- Holds down a terminal cover and carries its tamper seal. Datum: the seat under the head.
- Cover: a 3.4 mm hole, narrowed to 2.8 mm by three nibs over its top 0.8 mm. Once fitted, the screw must turn and slide there but not fall out.
- Nut: M3 x 0.5, 1.8 mm thick, its top 5.2 mm below the seat.
- Seal: wire of up to 1 mm through the head.
- Turned by finger, flat blade or PH1 driver; only finger-tight.
- Indoors, in view.
- 100,000 a year.

The nibs set the shank. Its neck is 2.7 mm and slides through their 2.8 mm opening, while the M3 thread passes only when screwed. The thread covers just the last 3.8 mm of an 8 mm shank. After six turns the screw has risen 3 mm and left the nut, and the thread is still below the nibs.

The head is 5.8 mm across and 6 mm high, enough for fingers. A 1.5 mm cross hole, 2 mm above the seat, takes the wire. Crossed slots 0.8 mm wide and 1.6 mm deep run out through the crown round a small cone, for either driver. They end well above the hole.

Brass C260 forms cold and takes nickel plating. The head holds about 140 mm³, some nine diameters of neck-sized wire, which would buckle. Thicker wire is used instead: the shank is extruded down and the head upset. The thread is then rolled and the hole drilled.

The part in build123d (millimetres):

```python
"""Sealing screw."""

from build123d import *

SEAL_M = 3
SEAL_PITCH = 0.5
SEAL_L = 8
SEAL_THREAD_L = 3.8
SEAL_TIP = 0.4
SEAL_NECK_D = SEAL_M - 0.65 * SEAL_PITCH
SEAL_HEAD_D, SEAL_HEAD_H, SEAL_HEAD_R = 5.8, 6, 1.2
CROSS_W, CROSS_DEPTH, CROSS_MOUTH_D, CROSS_FLOOR_D = 0.8, 1.6, 2.8, 1.2  # for a flat blade or a PH1 tip
SEAL_HOLE_D, SEAL_HOLE_H = 1.5, 2
STANDING = (Align.CENTER, Align.CENTER, Align.MIN)
HANGING = (Align.CENTER, Align.CENTER, Align.MAX)

with BuildPart() as screw:
    Cylinder(SEAL_HEAD_D / 2, SEAL_HEAD_H, align=STANDING)
    fillet(screw.edges().sort_by(Axis.Z)[-1], SEAL_HEAD_R)
    Cylinder(SEAL_NECK_D / 2, SEAL_L, align=HANGING)
    with Locations((0, 0, -SEAL_L)):
        Cylinder(SEAL_M / 2, SEAL_THREAD_L, align=STANDING)
    chamfer(screw.edges().sort_by(Axis.Z)[0], SEAL_TIP)
    with Locations((0, 0, SEAL_HEAD_H)):
        Box(2 * SEAL_HEAD_D, CROSS_W, CROSS_DEPTH, align=HANGING, mode=Mode.SUBTRACT)
        Box(CROSS_W, 2 * SEAL_HEAD_D, CROSS_DEPTH, align=HANGING, mode=Mode.SUBTRACT)
        Cone(CROSS_FLOOR_D / 2, CROSS_MOUTH_D / 2, CROSS_DEPTH, align=HANGING, mode=Mode.SUBTRACT)
    with Locations(Plane.YZ), Locations((0, SEAL_HOLE_H)):
        Hole(SEAL_HOLE_D / 2)

result = screw.part
```
